Design the hand hold of a robot's steel hanger. Two people lift the robot by it, each with one gloved hand on it and the other under the body.

- It joins two upright steel cheeks, 5 mm thick, whose inner faces are 454 mm apart.
- As the cheeks are drawn, its centre line lies 27 mm over the top of the beam on which the robot hangs. Gloved fingers need 50 mm free between bar and beam.
- Worst load: the whole 50 kg of robot and hanger, 490 N, lifted at mid-length.
- It also keeps the cheeks square to each other.
- Wet mine air; it is painted together with the hanger.
- 100 a year.

A length of square steel tube does this without any forming: 20 × 20 mm with a 2 mm wall, sawn to 454 mm and welded between the cheeks. Its flat ends set their distance and keep them square. The corners have a 3 mm radius, which is kind to a glove.

With its centre line 27 mm over the beam, the bar would leave only 17 mm free, and a gloved finger is about 25 mm thick: hands wouldn't get round the bar while the robot hangs, and fingers under it would be crushed as the robot is set down. So the bar is welded in 33 mm higher, with its centre line 60 mm over the beam, which leaves 60 − 10 = 50 mm free. Cheeks that end 41 mm over the beam are too low to hold it there, so their designer is asked to take their tops up by 33 mm, to 74 mm. The tube itself is the same at either height.

Lifted at mid-length, 490 N gives 490 × 454 / 4 = 56 N·m. The section there, less its vent hole, has about 620 mm³, so the stress is near 90 MPa. That is under 40% of the yield of S235, even without counting the welded ends as stiff.

Welding closes the tube at both ends, so it needs a vent for the hot air. A 4 mm hole sits at mid-length in the lower wall, where drips don't run in.

The part in CadQuery (millimetres):

```python
"""Carrying bar. z runs along its centre line from one cheek's inner face, and y points up, so the vent lies at -y. The centre line lies 60 over the beam."""

import cadquery as cq

TUBE_WALL = 2
TUBE_R = 3
VENT_D = 4
CHEEK_X = 227
BAR = 20


def bore(d, low, high, places=((0, 0),), plane="XY"):
    return (
        cq.Workplane(plane)
        .workplane(offset=low)
        .pushPoints(places)
        .circle(d / 2)
        .extrude(high - low)
    )


length = 2 * CHEEK_X
w = BAR
h = BAR
wall = TUBE_WALL
radius = TUBE_R
vent = True

piece = cq.Workplane("XY").rect(w, h).extrude(length).edges("|Z").fillet(radius)
piece = piece.cut(
    cq.Workplane("XY")
    .rect(w - 2 * wall, h - 2 * wall)
    .extrude(length)
    .edges("|Z")
    .fillet(radius - wall)
)
if vent:
    piece = piece.cut(bore(VENT_D, h / 2 - wall - 1, h / 2, [(0, length / 2)], "XZ"))  # vent for welding

result = piece
```
